- Turns the rotation of a stainless M6 x 0.75 lead screw into the 22 mm stroke of a variable capacitor's electrode, and lands on a stop at each end.
- Datum: the outer end of the guide bush, which is the inner stop. The bush is 24 mm across with a 15.5 mm bore.
- The electrode's tube, 15.48 mm outside, ends at the datum when the nut rests there. It has an M12 x 1 thread 13 mm deep, and the nut is fixed in it from the outside.
- The outer stop is a step 27 mm from the datum with a 20 mm bore. The room before it is 33 mm across.
- The screw pulls with 232 N in normal running and 680 N when driven into the outer stop. The inner stop takes 540 N.
- MoS2 grease, in air; many sweeps a day, 1,000 units a year.

Phosphor bronze runs on a stainless screw without seizing, and the whole nut can be turned and threaded from bar.

The stops fix the flange: 27 mm of room less 22 mm of stroke leaves 5 mm of thickness. At 27 mm diameter it overlaps both the bush's end and the 20 mm step, and clears the room's wall by 3 mm.

The M6 x 0.75 thread runs through flange and shank, 16 mm in all. That gives about 21 turns and 150 mm² of flank, so 232 N presses at 1.5 MPa. A thread in the flange alone would see about 5 MPa and wear faster.

The M12 x 1 shank is 11 mm long. A 10.5 mm relief, 2 mm long, lets the flange seat squarely on the tube. Two 2 mm holes on a 17 mm circle take a pin spanner from outside, and thread locker holds the joint.

The part in OpenSCAD (millimetres):

```openscad
// Drive nut.

$fn = 96;

SCREW_D = 6;
NUT_THREAD = 12;
NUT_SHANK_L = 11;
NUT_D = 27;
NUT_T = 5;
RELIEF_D = 10.5;
RELIEF_L = 2;
SPANNER_HOLE = 2;
SPANNER_CIRCLE = 17;
SPANNER_HOLES = 2;
EDGE = 0.4;  // chamfer on turned edges
eps = 0.01;

// The turned nut, with its bore.
module turned_nut() {
    rotate_extrude()
        polygon([
            [SCREW_D / 2, -NUT_SHANK_L],
            [NUT_THREAD / 2 - 2 * EDGE, -NUT_SHANK_L],
            [NUT_THREAD / 2, -NUT_SHANK_L + 2 * EDGE],
            [NUT_THREAD / 2, -RELIEF_L],
            [RELIEF_D / 2, -RELIEF_L],
            [RELIEF_D / 2, 0],
            [NUT_D / 2 - EDGE, 0],
            [NUT_D / 2, EDGE],
            [NUT_D / 2, NUT_T - EDGE],
            [NUT_D / 2 - EDGE, NUT_T],
            [SCREW_D / 2, NUT_T]
        ]);
}

difference() {
    turned_nut();
    for (i = [0 : SPANNER_HOLES - 1])  // for a pin spanner
        rotate([0, 0, i * 360 / SPANNER_HOLES])
            translate([SPANNER_CIRCLE / 2, 0, -eps])
                cylinder(d = SPANNER_HOLE, h = NUT_T + 2 * eps);
}
```
